During transport a drone's two folded propeller blades lie side by side above the arm tube and would swing and knock. They need a keeper that one person fits and removes by hand.

From the tube's axis:

- The tube is 40 mm in diameter. An 8 mm hose runs along its underside, centred 24.5 mm below the axis. A cable tie holds it to the tube 29 mm from the hinge, and the tie's head reaches 33.5 mm below the axis. From there to the hinge the hose bends out to one side.
- Over the stretch where the keeper sits or slides, the blades stay between 88 and 106 mm above the axis and within 42 mm either side.
- The blade tips are free toward the hinge. Beyond them, 16 mm of bare tube is left before the hinge.
- It must not mark the blades or the tube, and must stay on over rough tracks.
- For flight it comes off the tube altogether.
- 600 a year, some of which will be lost and replaced.

Soft, cheap and quick to replace points to foam. One flat outline does the whole job, so I cut it from 20 mm sheet and need no mould.

The grip is a 39 mm hole on the 40 mm tube, so it holds by its own squeeze. Its mouth narrows to about 30 mm: the foam opens as it is pushed on and closes behind the tube. Three round notches interrupt the grip, and a slot 11 mm wide clears the hose.

Each blade passes through its own closed window, from 80 to 107 mm above the axis and 38 mm wide, so it cannot jump out. In a single window 105 mm wide, of which the pair takes up at most 84 mm, the blades could still swing at least 21 mm and knock. A narrower single window would not stop them, for their facing edges lie about 5 mm apart in height and one blade can slide over the other. So an 8 mm strip of foam stands between the two windows, which reach 42 mm either side of the axis. The holder is pushed toward the motor, where the blades are wider, until the foam grips each blade by both edges. To free them, the holder slides along the tube past the tips and is then pulled off sideways. On the way it rides over the cable tie, whose head stands 3 mm deeper than the slot, and then over the bend in the hose; the foam must give at both. The lip beside the mouth must bend past the hose too, which has to be tried. Only 16 mm of bare tube is left there, so the 20 mm foam is squeezed against the hinge as it clears the tips. At least 13 mm of foam remains outside the windows, and the outer corners are rounded to 16 mm.

The part in build123d (millimetres):

```python
"""Blade holder. Drawn flat: x points from the tube to the blades. It is pushed on through its mouth."""

from build123d import *

TUBE_D = 40
HOLDER_T = 20
HOLDER_GRIP = 39
HOLDER_OUTLINE = ((15, -12), (20, -58), (120, -60), (120, 74), (10, 90), (-28, 84), (-62, 42), (-74, 4), (-62, -42), (-40, -62), (-20, -46), (-15, -12))
HOLDER_SLOT = (80, 107, 4, 42)                 # one blade's window; the other blade's mirrors it
HOSE_D = 8

near, far, low, high = HOLDER_SLOT
with BuildPart() as holder:
    with BuildSketch() as outline:
        Polygon(*HOLDER_OUTLINE, align=None)
        fillet(outline.vertices().filter_by(lambda v: Vector(v).length > HOLDER_GRIP), 16)
        Circle(HOLDER_GRIP / 2, mode=Mode.SUBTRACT)
        with PolarLocations(HOLDER_GRIP / 2, 3, start_angle=10, angular_range=165):
            Circle(5, mode=Mode.SUBTRACT)
        with Locations((-TUBE_D / 2, 0)):
            SlotCenterToCenter(HOSE_D + 2, HOSE_D + 3, mode=Mode.SUBTRACT)
        with Locations(*[((near + far) / 2, side * (low + high) / 2) for side in (-1, 1)]):
            RectangleRounded(far - near, high - low, 6, mode=Mode.SUBTRACT)
    extrude(amount=HOLDER_T)

result = holder.part
```
